- Carries and drives the overhung wheel of a robot vacuum; 200,000 a year.
- Datum: the axle's wheel end. Along it come:
  - 0 to 10.2 mm: the wheel's soft steel ring, 4.0 mm bore, pressed on last by a flat ram. It must stop at 10.2 mm.
  - then a loose 1 mm washer, 5.3 mm bore;
  - 11.5 to 22.0 mm: bronze bush, 5.0 mm bore;
  - 22.9 to 30.3 mm: nylon gear, 5.0 mm bore, pressed on from the tail;
  - 34.6 to 37.9 mm: bronze bush, 3.0 mm bore.
- With the gear on, the axle enters the larger bush from the tail side. It needs a little end play, and must not pull out toward the wheel.
- Loads: 14 N radial at 8.55 mm; 10 N sideways at 36 mm radius; 0.35 N m torque; 133 rpm.
- Dusty rooms; the bushes hold oil.

Side load governs. At the 4 mm wheel seat it gives 10 × 36 = 360 N mm, and the weight adds 14 × 1.65 = 23 N mm. That is 60 MPa, easy for hardened steel.

The largest diameter is a 7 mm collar. Turned from 7 mm bar, nearly 60% of the steel would become chips, so the axle is headed from wire, knurled, hardened and ground on its journals.

The collar stops the gear on one side. On the other it stands 0.15 mm off the bush and keeps the axle from pulling out. The journals are 4.95 and 2.92 mm, with 0.05 and 0.08 mm of play. The gear seat is knurled to a mean of 5.05 mm and the wheel seat to 4.02 mm, so that hard crests cut into the softer bores.

A square shoulder at 10.2 mm stops the ring. The lead-in is on the axle's end, and a cone joins gear seat and tail. Overall length is 38.2 mm.

The part in CadQuery (millimetres):

```python
"""Axle. The seats of gear and hub ring are knurled. The ring stops on the square shoulder as a flat ram meets the axle's end, which is flush with it.

The axle lies along Z: its wheel end, the brief's datum, is at z = 15.3, and its tail at z = -22.9. Names that end in _Y give places along Z.
"""

import cadquery as cq

KNURL = 0.05                            # a straight knurl is drawn plain, this much over its bore; its crests stand 0.15 higher
FLOOR_Y = -5.2
OUTPUT_Y = (-7.6, -15)
JOURNAL_D, TAIL_D, RUNNING_PLAY, TAIL_PLAY = 5, 3, 0.05, 0.08
WHEEL_SEAT_D, WHEEL_SEAT_PRESS = 4, 0.02    # the knurl's mean; its hard crests cut their own splines in the soft hub ring
AXLE_COLLAR_D, AXLE_TAIL_Y, AXLE_SHOULDER_Y, END_FLOAT = 7, -22.9, 5.1, 0.15
BUSH_FLANGE = (10, 1.5)
TAIL_BUSH_Y = (-19.3, -22.6)
HUB_FACE_Y = 15.3
AXLE_COLLAR_Y = FLOOR_Y - BUSH_FLANGE[1] - END_FLOAT
AXLE_CONE_Y = TAIL_BUSH_Y[0] + 3 * END_FLOAT    # the cone shuts the tail bush in


def axle_section(stock=0):
    """Half section (radius, z) from the tail to the wheel end; stock lies on the two ground journals."""
    tail, journal = (TAIL_D - TAIL_PLAY) / 2 + stock, (JOURNAL_D - RUNNING_PLAY) / 2 + stock
    knurl, seat, collar = (JOURNAL_D + KNURL) / 2, (WHEEL_SEAT_D + WHEEL_SEAT_PRESS) / 2, AXLE_COLLAR_D / 2
    return [(0, AXLE_TAIL_Y), (TAIL_D / 2 - 0.4, AXLE_TAIL_Y), (tail, AXLE_TAIL_Y + 0.4), (tail, AXLE_CONE_Y), (knurl, OUTPUT_Y[1]), (knurl, OUTPUT_Y[0]),
            (collar, OUTPUT_Y[0]), (collar, AXLE_COLLAR_Y), (journal, AXLE_COLLAR_Y), (journal, AXLE_SHOULDER_Y), (seat, AXLE_SHOULDER_Y),
            (seat, HUB_FACE_Y - 0.6), (WHEEL_SEAT_D / 2 - 0.3, HUB_FACE_Y), (0, HUB_FACE_Y)]


axle = cq.Workplane("XZ").polyline(axle_section()).close().revolve(360, (0, 0, 0), (0, 1, 0))

result = axle
```
